Between a drone's flat deck and the rim of its plastic cover, this part keeps wash water from the electronics, at a gap that hard stops fix at 2 mm. The rim is a flange 5 mm wide whose outline crosses the axes 106 mm to each side and 101 mm fore and aft of the centre, with bowed sides that run toward corner points at 94 by 91 mm and are rounded there at 60 mm; the stops are 7 mm discs centred at 93 by 34 mm, which must stay clear. At each of the four corners the rim is cut away over about 41 mm for an arm, and the foot of a silicone boot round the arm, level with the rim, presses on this part instead. It is opened for repairs, meets mild detergent, and is needed 150 times a year.

The gap is fixed, so thickness is the main choice. Foam 3 mm thick is pressed to 2 mm, a squeeze of one third, which takes up unevenness in a moulded rim without a high screw force. It must be closed-cell EPDM: open cells would let wash water soak through at this squeeze, and EPDM stands mild detergent.

The ring follows the flange at its full width of 5 mm. At the stops its inner edge is about 99 mm from the centre line, while the discs end at 96.5 mm, so foam cannot get under them and upset the gap.

I cut it in one piece from sheet, so there is no joint to leak. Laser cutting needs no die, which suits 150 a year and follows the bowed outline exactly. There are no screw holes in it, since the screws pass inside the ring.

The model, in FreeCAD:

```python
"""Deck gasket."""

import math

import FreeCAD as App
import Part
from FreeCAD import Vector

RIM_X, RIM_Y = 106, 101
RIM_CORNER, RIM_ROUND, RIM_W = (94, 91), 60, 5  # the flange that presses on the gasket
GASKET_T = 3


def four(x, y):
    return [Vector(x, y, 0), Vector(-x, y, 0), Vector(-x, -y, 0), Vector(x, -y, 0)]


def rim(inset):
    """The line of the canopy's rim: four bowed sides with round corners."""
    x, y = RIM_X - inset, RIM_Y - inset
    corner_x, corner_y = RIM_CORNER[0] * x / RIM_X, RIM_CORNER[1] * y / RIM_Y
    radius = RIM_ROUND - inset

    # radii and centres of the bowed sides at +y and +x
    bow_y = (corner_x**2 + (y - corner_y)**2) / (2 * (y - corner_y))
    bow_x = (corner_y**2 + (x - corner_x)**2) / (2 * (x - corner_x))
    centre_y, centre_x = Vector(0, y - bow_y, 0), Vector(x - bow_x, 0, 0)

    # centre of the round corner, tangent inside both sides
    axis = centre_x - centre_y
    distance = axis.Length
    axis.normalize()
    along = ((bow_y - radius)**2 - (bow_x - radius)**2 + distance**2) / (2 * distance)
    across = math.sqrt((bow_y - radius)**2 - along**2)
    centre = centre_y + axis * along + Vector(axis.y, -axis.x, 0) * across

    # ends and middle of the round corner
    to_y = (centre - centre_y).normalize()
    to_x = (centre - centre_x).normalize()
    end_y = centre + to_y * radius
    end_x = centre + to_x * radius
    middle = centre + (to_y + to_x).normalize() * radius

    a, b, m = four(end_y.x, end_y.y), four(end_x.x, end_x.y), four(middle.x, middle.y)
    arcs = [
        (a[0], Vector(0, y, 0), a[1]),
        (a[1], m[1], b[1]),
        (b[1], Vector(-x, 0, 0), b[2]),
        (b[2], m[2], a[2]),
        (a[2], Vector(0, -y, 0), a[3]),
        (a[3], m[3], b[3]),
        (b[3], Vector(x, 0, 0), b[0]),
        (b[0], m[0], a[0]),
    ]
    return Part.Face(Part.Wire([Part.Arc(*points).toShape() for points in arcs]))


gasket = rim(0).extrude(Vector(0, 0, GASKET_T))
gasket = gasket.cut(rim(RIM_W).extrude(Vector(0, 0, GASKET_T)))

result = gasket
Part.show(result)
```
